Design the lower shell of a drone's nose. It closes the avionics bay from below and leaves a tunnel for a camera. 500 a year.

z = 0 is the underside of a 3 mm deck, x = 0 the camera's screw row, x positive to the rear.

- Upper shell: the seam is at z = 24. Its outline, for each side, runs through (-60, 0), (-60, 48), (-36, 72), (-10, 138), (24, 162) and straight back. It must locate on this part.
- Deck: M3 threads at (0, ±102) and (42, ±112). At the back, deck and frame leave above z = 0, within y = ±154. A box begins at x = 74.
- Camera carrier: presses up against a flat face at z = -8; two M3 screws at (0, ±20) run on into the deck. Its half width grows from 44 at z = -9 to 61 at z = -31. A 3 mm lead comes down at (-33, 0).
- Two antennas hang to z = -26 at (-5, ±78), 8 mm across.

Sun, spray and hosing.

ASA stands the sun, and at 500 a year a mould is worth having for the bosses and the seam. The wall is 2.5 mm. Everything draws vertically, so there are no slides.

The floor lies at z = -33 and clears the antennas by about 3 mm. The tunnel's roof is at z = -8 and 92 mm wide. Its sides flare by 38 degrees, which passes the widening camera carrier and also releases from the mould.

Two bored posts bridge the space between roof and deck at the camera screws, so these clamp against something firm instead of bending the skin. The four deck screws sit in wells that open downward, each with a 2.5 mm end against the deck.

At the seam a lip 1.1 mm thick and 2.5 mm high stands inside the upper shell. It locates the joint and keeps running water from going straight in. The back wall is cut away above the deck's underside.

Two 5 mm holes at (48, ±50), behind the tunnel, drain the floor where it is lowest. Without them, water that gets in would stand up to 25 mm deep before it ran out by the camera lead's hole, and from 4.5 mm it would wet the antennas. They draw vertically too.

CAD program (CadQuery, mm):

```python
"""Nose tray. The brief's datum lies at (-340, 0, 476) here."""

import math
import cadquery as cq

CLEAR = {3: 3.4, 4: 4.5, 5: 5.5, 6: 6.6, 8: 8.4}  # clearance holes
WALL = 2.5  # mouldings
RAIL_Y = 157
RAIL_WALL = 3
NOSE_SEAM = 500
NOSE_FLOOR = 443
NOSE_BACK = -178
TRAY_BACK = -277
NOSE_PLAN = [(-390, 40), (-350, 138), (-316, 162), (NOSE_BACK, 162)]
BEAK_PLAN = [(-400, 0), (-400, 48), (-376, 72), (-240, 60)]
CHEEK_STEP, CHEEK_STEP_DEPTH = [(46, -75), (88, -75), (88, -23), (46, -41)], 1.5  # along the cheek and down from the seam
SEAM_LIP = (1.1, 2.5)
TRAY_SCREWS, TUNNEL_Z, TUNNEL_X = [(-340, 102), (-298, 112)], 468, -322
DECK_Z = 479
DECK_T = 3
CAMERA_LEAD_X = -373
BRACKET_SCREWS = (-340, 20)
TRAY_DRAIN = (-292, 50, 5)  # x, y and diameter; in the lowest floor, behind the tunnel


def tan(degrees):
    return math.tan(math.radians(degrees))


def oblong(x0, x1, y0, y1):
    return [(x0, y0), (x1, y0), (x1, y1), (x0, y1)]


def outline(corners, plane, z, inset):
    """A wire through counterclockwise corners (x, y), moved in by inset, z above the plane."""
    points = [cq.Vector(x, y, z) for x, y in corners]
    moved = []
    for k, p in enumerate(points):
        a = (p - points[k - 1]).normalized()
        b = (points[(k + 1) % len(points)] - p).normalized()
        p = p + cq.Vector(0, 0, 1).cross(a + b) * (inset / (1 + a.dot(b)))
        moved.append(plane.toWorldCoords(p.toTuple()))
    return cq.Wire.makePolygon(moved, close=True)


def drafted(corners, z0, z1, draft, plane=cq.Plane.named("XY"), inset=0):
    """The outline at z0, narrowing toward z1."""
    return cq.Solid.makeLoft([outline(corners, plane, z, inset + abs(z - z0) * tan(draft)) for z in (z0, z1)], True)


def posts(points, z0, z1, d, draft=0):
    """Upright, d across at z0, narrowing toward z1."""
    height, foot = abs(z1 - z0), cq.Vector(0, 0, z0)
    way = cq.Vector(0, 0, math.copysign(1, z1 - z0))
    if draft:
        solid = cq.Solid.makeCone(d / 2, d / 2 - height * tan(draft), height, foot, way)
    else:
        solid = cq.Solid.makeCylinder(d / 2, height, foot, way)
    return cq.Workplane("XY").pushPoints(points).eachpoint(lambda loc: solid.moved(loc))


def facet(*points):
    a, b, c = [cq.Vector(*p) if isinstance(p, tuple) else p for p in points]
    return a, (b - a).cross(c - a).normalized()


def slope(a, b):
    """A facet square to the side view, through two points (x, z)."""
    return facet((a[0], 0, a[1]), (b[0], 0, b[1]), (a[0], 1, a[1]))


def walls(plan, z, rise, lean):
    """Facets through a plan's sides at height z, which lean in by lean over rise. The plan runs clockwise."""
    facets = []
    for a, b in zip(plan, plan[1:]):
        way = cq.Vector(b[1] - a[1], a[0] - b[0], 0).normalized()
        facets.append(facet((*a, z), (*b, z), cq.Vector(*a, z + rise) + way * lean))
    return facets


def faceted(facets, inside, radius, inset=0):
    """The convex body behind the facets and their mirror images in y, with round edges."""
    core = cq.Workplane("XY").box(1800, 1800, 1800)
    for point, normal in facets:
        normal = normal * math.copysign(1, (point - cq.Vector(*inside)).dot(normal))
        for s in (1, -1) if abs(normal.y) > 1e-6 else (1,):
            n = cq.Vector(normal.x, s * normal.y, normal.z)
            origin = cq.Vector(point.x, s * point.y, point.z) - n * radius
            core = core.cut(
                cq.Workplane(cq.Plane(origin, normal=n)).box(6000, 6000, 3000, centered=(True, True, False))
            )
    shells = core.solids().shell(radius - inset).shells().vals()
    outer = max(shells, key=lambda shell: shell.BoundingBox().DiagonalLength)
    return cq.Workplane(obj=cq.Solid.makeSolid(outer))


def pairs(points):
    return [(x, s * y) for x, y in points for s in (-1, 1)]


FITTING_BACK = RAIL_Y - RAIL_WALL


def tunnel(inset):
    """Room for the camera, with round corners, widening downward."""
    top, r = TUNNEL_Z + inset, 6
    sections = [
        cq.Workplane("XY", origin=((TUNNEL_X - 450) / 2, 0, z))
        .rect(TUNNEL_X + 450 - 2 * r, 92 - 2 * r)
        .offset2D(r + inset * 0.6 + (top - z) * tan(38))
        .val()
        for z in (top, NOSE_FLOOR - 5)
    ]
    return cq.Solid.makeLoft(sections, True)


def tray_body(inset):
    """The lower nose, with a tunnel under the beak for the camera."""
    floor = [slope((0, NOSE_FLOOR), (1, NOSE_FLOOR)), slope((0, NOSE_SEAM + 20), (1, NOSE_SEAM + 20))]
    back = walls([(TRAY_BACK, 160), (TRAY_BACK, 0)], NOSE_SEAM, -100, 2.6)
    sides = walls(NOSE_PLAN, NOSE_SEAM, -100, 4)
    front = [slope((-387, 0), (-387, 1)), facet((0, 72, NOSE_FLOOR), (1, 72, NOSE_FLOOR), (0, 160, 458))]
    corner, outward = sides[0]
    cheek = cq.Plane(corner, cq.Vector(*NOSE_PLAN[1], 0) - cq.Vector(*NOSE_PLAN[0], 0), outward * -1)
    step = drafted(CHEEK_STEP, CHEEK_STEP_DEPTH + inset, -1, -30, cheek, -inset * 0.6)
    nose = faceted(sides + back + floor + front, (-320, 0, 480), 5, inset)
    beak = faceted(
        walls(BEAK_PLAN, NOSE_SEAM, -100, 4) + floor + [slope((-330, 0), (-330, 1))], (-360, 0, 480), 4, inset
    )
    return nose.union(beak).cut(tunnel(inset)).cut(step).cut(step.mirror("XZ"))


def seam_lip():
    """All that lies within the lip's outer face."""
    width, high = SEAM_LIP
    seam = tray_body(WALL - width).section(NOSE_SEAM).faces().val()
    lip = cq.Workplane(obj=cq.Solid.extrudeLinear(seam, cq.Vector(0, 0, high)))
    return lip.intersect(
        cq.Workplane("XY", origin=(-500, -200, 400)).box(TRAY_BACK - 10 + 500, 400, 200, centered=False)
    )


def tray_notch():
    return drafted(
        oblong(TRAY_BACK - 8, TRAY_BACK + 8, -FITTING_BACK - 1, FITTING_BACK + 1), DECK_Z - DECK_T, NOSE_SEAM + 1, -2
    )


under = DECK_Z - DECK_T
screws, bracket, drains = pairs(TRAY_SCREWS), pairs([BRACKET_SCREWS]), pairs([TRAY_DRAIN[:2]])

tray = (
    tray_body(0)
    .cut(cq.Workplane("XY", origin=(-500, -200, NOSE_SEAM)).box(500, 400, 100, centered=False))
    .union(seam_lip())
    .cut(tray_body(WALL))
    .cut(tray_notch())
    .union(tray_body(WALL / 2).intersect(posts(screws, under, 430, 12.4, -1)))
    .union(posts(bracket, under, TUNNEL_Z + 1, 8.5, -1))
    .cut(posts(screws, under - WALL, 430, 8.4, -1))
    .cut(posts(screws, under, under - WALL, CLEAR[3]))
    .cut(posts(drains, NOSE_FLOOR + WALL + 1, NOSE_FLOOR - 1, TRAY_DRAIN[2], -2))
    .cut(posts(bracket, under, TUNNEL_Z, CLEAR[4], -1))
    .cut(posts([(CAMERA_LEAD_X, 0)], TUNNEL_Z + WALL, TUNNEL_Z, 8, -2))
)

result = tray
```
